This is the servo's output: driven wheel, shaft and arm spline. Heights start at the lower bearing's underside.

- Drive: 10-tooth pinion, module 0.55, 20°, 6.7 mm over the tips, 0.91 thick, 11 mm away, from +0.1 to +5.2; ratio 3:1; 72 N at stall. Above it on its axis is a 14.8 mm wheel up to +7.9.
- Bearings, 6 × 10 × 2.5 mm: the lower, at 0, has its inner ring on a fixed journal; the upper starts at +8.2.
- Angle sensor: 3 mm shaft with flats 1.8 apart, at neutral parallel to the line from the pinion's axis to this one, rising through the journal to +5.5; no play allowed.
- Stops: fixed ribs from +5.3 up and 5.3 mm outward, their faces 1.5 mm beyond the radial lines at ±95° from the direction that points away from the pinion.
- Arm: 25-tooth spline, 5.9 mm, 2.6 mm tapping screw, 3.5 mm free above the case top at +11.6; 0.59 N m and 59 N sideways.

Damp, greased. 60,000 a year.

Wheel, lug, shaft and spline are one moulding, so no joint between them can slip. The wheel's teeth share the 72 N that puts about 93 MPa into the pinion, so PA6-GF30 is needed. The spline's hollow section takes 590 / 27 mm³ = 22 MPa in shear.

The lower bearing's outer ring presses into a 9.97 mm socket inside the wheel, which saves height. The upper sits on a 5.9 mm seat with twelve ribs that crush, which take up the spread of the moulding. The slot above the socket grips the sensor's flats with four more ribs.

A 3 mm wide lug reaches out to 7.2 mm and overlaps the stop ribs by 1.9 mm. The collar is 6.8 mm thick and passes the neighbouring wheel with 0.2 mm. The spline stands 4 mm free. Its 2.2 mm pilot hole is 8 mm deep and ends 1.8 mm above the slot.

CAD program (CadQuery, mm):

```python
"""Output gear. Wheel, stop lug, shaft and spline in one; the lower bearing's underside is at z = 26.2, and +x points away from the pinion."""

import math
import cadquery as cq

DRAFT = 0.5
ROOT_R = 0.4  # inside corners
SPLINE_TEETH, SPLINE_D, SPLINE_ROOT, SPLINE_TOP = 25, 5.9, 5.3, 41.8
CROWN_D, CROWN_H = 3.9, 0.2
MOUTH_D, MOUTH_DEPTH = 2.8, 2
PILOT_D, PILOT_DEPTH = 2.2, 8
TIP_ROOM = 0.25  # between tip and root, in modules
OUTPUT_CENTRES = 11
MESH_4 = dict(module=0.55, pinion=10, wheel=30, centres=OUTPUT_CENTRES, pinion_tip=6.7, wheel_tip=17.2, thickness=0.91, backlash=0.06)
PRESSURE_ANGLE = 20
FIT_PLAY = 0.1
END_PLAY = 0.1
CRUSH, CRUSH_RIB_R = 0.04, 0.3  # how far a rib is crushed, and its radius
LEAD_IN, SMALL_LEAD_IN = 0.3, 0.2
WHEEL_4_Z = (26.2, 31)
RIM_4_D, COLLAR_4_D, WEB_4_TOP = 12.2, 6.8, 30  # of the output gear
LUG_W, LUG_R, LUG_TOP = 3, 7.2, 33.4
BEARING_BORE, BEARING_D, BEARING_W, BEARING_Z, LOWER_BEARING_Z = 6, 10, 2.5, 34.4, WHEEL_4_Z[0]
OUTER_RING_BORE = 8.8
SEAT_TOP, SEAT_RIBS = BEARING_Z + BEARING_W + END_PLAY, 12
RING_PRESS = 0.03  # of the lower bearing in the output gear
JOURNAL_TOP = LOWER_BEARING_Z + BEARING_W
POT_SHAFT_D = 3
POT_FLATS = 1.8
SLOT_TOP, SLOT_RIB_PITCH = 32.2, 1.4  # of the output gear's slot for this shaft


def lean(height):
    """How far a drafted wall leans in over that height."""
    return height * math.tan(math.radians(DRAFT))


def polar(r, angle):
    return (r * math.cos(angle), r * math.sin(angle))


def turned(*points):
    """A solid of revolution about z, from the (r, z) corners of its section."""
    return cq.Workplane("XZ").polyline(points).close().revolve()


def involute(angle):
    return math.tan(angle) - angle


def teeth(module, count, tip, root, thickness, turn):
    """Involute teeth between two radii, with fully rounded roots; one tooth lies on +x, or that many pitches on."""
    alpha, pitch = math.radians(PRESSURE_ANGLE), 2 * math.pi / count
    base, foot = module * count / 2 * math.cos(alpha), root

    def roll(r):
        return math.acos(min(base / r, 1))

    def half_angle(r):
        return thickness / (module * count) + involute(alpha) - involute(roll(r))

    # The foot of the flank is where the root's arc runs into it without a corner.
    for _ in range(30):
        gap = pitch / 2 - half_angle(foot)
        foot = (foot + root / (math.cos(gap) - math.sin(gap) * math.tan((math.pi / 2 - gap - roll(foot)) / 2))) / 2

    radii = [foot + (tip - foot) * (k / 6) ** 1.5 for k in range(7)]
    outline = cq.Workplane("XY")
    for k in range(count):
        middle = (k + turn) * pitch
        rising = [polar(r, middle - half_angle(r)) for r in radii]
        falling = [polar(r, middle + half_angle(r)) for r in reversed(radii)]
        outline = (
            outline.spline(rising)
            .threePointArc(polar(tip, middle), falling[0])
            .spline(falling)
            .threePointArc(polar(root, middle + pitch / 2), polar(foot, middle + pitch - half_angle(foot)))
        )
    return outline.close()


def wheel_of(mesh, turn=0):
    """Its teeth take what the pinion's and the backlash leave of the pitch, at these centres."""
    module, centres = mesh["module"], mesh["centres"]
    alpha, span_d = math.radians(PRESSURE_ANGLE), module * (mesh["pinion"] + mesh["wheel"])
    working = math.acos(span_d * math.cos(alpha) / (2 * centres))
    thickness = math.pi * module + span_d * (involute(working) - involute(alpha)) - mesh["thickness"] - mesh["backlash"]
    root = centres - mesh["pinion_tip"] / 2 - TIP_ROOM * module
    return teeth(module, mesh["wheel"], mesh["wheel_tip"] / 2, root, thickness, turn)


def ring_groove(inner_d, outer_d, mouth, floor):
    """The section of a drafted groove that cores a wheel, from its face down to its web."""
    corners = [(inner_d / 2, mouth), (inner_d / 2 + 0.1, floor), (outer_d / 2 - 0.1, floor), (outer_d / 2, mouth)]
    return cq.Sketch().polygon(corners + corners[:1]).vertices("<Y").fillet(ROOT_R)


def crush_rib(length, radius=CRUSH_RIB_R):
    """A round rib along z, pointed at its far end"""
    point = min(2 * radius, length / 2)
    return turned((0, 0), (radius, 0), (radius, length - point), (radius / 3, length), (0, length)).val()


z0, z1 = WHEEL_4_Z
socket_top = JOURNAL_TOP + 2 * END_PLAY
seat_r, spline_z = (BEARING_BORE - FIT_PLAY) / 2, SEAT_TOP + SMALL_LEAD_IN

# Wheel, cored from above, and a shaft with a ribbed seat for the upper bearing
gear = wheel_of(MESH_4, turn=0.5).extrude(z1 - z0).translate((0, 0, z0))
shaft = turned((0, z1), (COLLAR_4_D / 2, z1), (COLLAR_4_D / 2, BEARING_Z),
               (seat_r, BEARING_Z), (seat_r, SEAT_TOP), (seat_r - 0.05, spline_z), (0, spline_z))
seat_rib = crush_rib(SEAT_TOP - BEARING_Z)
seat_ribs = (
    cq.Workplane("XY", origin=(0, 0, BEARING_Z))
    .polarArray(BEARING_BORE / 2 + CRUSH - CRUSH_RIB_R, 0, 360, SEAT_RIBS)
    .eachpoint(lambda loc: seat_rib.moved(loc), True)
)
groove = cq.Workplane("XZ").placeSketch(ring_groove(COLLAR_4_D, RIM_4_D, z1, WEB_4_TOP)).revolve()
gear = gear.union(shaft).union(seat_ribs).cut(groove)

# Stop lug
lug = cq.Workplane("XY", origin=(seat_r, 0, WEB_4_TOP)).box(
    LUG_R - seat_r, LUG_W, LUG_TOP - WEB_4_TOP, centered=(False, True, False)
)
gear = gear.union(lug)

# Spline with rounded teeth, chamfered, with a crown round the screw hole.
half_pitch, flank_r = math.pi / SPLINE_TEETH, (SPLINE_D + SPLINE_ROOT) / 4
spline = cq.Workplane("XY", origin=(0, 0, spline_z)).moveTo(*polar(flank_r, -0.5 * half_pitch))
for k, d in enumerate((SPLINE_D, SPLINE_ROOT) * SPLINE_TEETH):
    spline = spline.threePointArc(polar(d / 2, k * half_pitch), polar(flank_r, (k + 0.5) * half_pitch))
spline = spline.close().extrude(SPLINE_TOP - spline_z)
chamfer = turned((SPLINE_ROOT / 2 - 0.1, SPLINE_TOP), (SPLINE_D / 2 + 0.1, SPLINE_TOP - LEAD_IN), (SPLINE_D / 2 + 0.1, SPLINE_TOP))
crown_top = SPLINE_TOP + CROWN_H
crown = turned((0, SPLINE_TOP), (CROWN_D / 2 + CROWN_H, SPLINE_TOP), (CROWN_D / 2, crown_top), (0, crown_top))
screw_hole = turned(
    (0, crown_top),
    (MOUTH_D / 2, crown_top),
    (MOUTH_D / 2, crown_top - MOUTH_DEPTH),
    (PILOT_D / 2 - lean(MOUTH_DEPTH), crown_top - MOUTH_DEPTH),
    (PILOT_D / 2 - lean(PILOT_DEPTH), crown_top - PILOT_DEPTH),
    (0, crown_top - PILOT_DEPTH),
)
gear = gear.union(spline).cut(chamfer).union(crown).cut(screw_hole)

# Socket into which the lower bearing's outer ring is pressed, relieved over the inner ring
socket_r = (BEARING_D - RING_PRESS) / 2
socket = turned(
    (0, LOWER_BEARING_Z),
    (socket_r + LEAD_IN, LOWER_BEARING_Z),
    (socket_r, LOWER_BEARING_Z + LEAD_IN),
    (socket_r, JOURNAL_TOP),
    (OUTER_RING_BORE / 2, JOURNAL_TOP),
    (OUTER_RING_BORE / 2, socket_top),
    (0, socket_top),
)
gear = gear.cut(socket)

# Slot whose four ribs drive the potentiometer without play
slot_r, slot_y = POT_SHAFT_D / 2 + FIT_PLAY, POT_FLATS / 2 + FIT_PLAY
slot_x = math.sqrt(slot_r**2 - slot_y**2)
slot = (
    cq.Workplane("XY", origin=(0, 0, socket_top))
    .moveTo(-slot_x, -slot_y)
    .lineTo(slot_x, -slot_y)
    .threePointArc((slot_r, 0), (slot_x, slot_y))
    .lineTo(-slot_x, slot_y)
    .threePointArc((-slot_r, 0), (-slot_x, -slot_y))
    .close()
    .extrude(SLOT_TOP - socket_top, taper=DRAFT)
)
slot_rib = crush_rib(SLOT_TOP - socket_top)
slot_ribs = (
    cq.Workplane(cq.Plane(origin=(0, 0, SLOT_TOP), xDir=(1, 0, 0), normal=(0, 0, -1)))
    .rarray(SLOT_RIB_PITCH, POT_FLATS + 2 * (CRUSH_RIB_R - CRUSH), 2, 2)
    .eachpoint(lambda loc: slot_rib.moved(loc), True)
)
gear = gear.cut(slot).union(slot_ribs)

result = gear
```
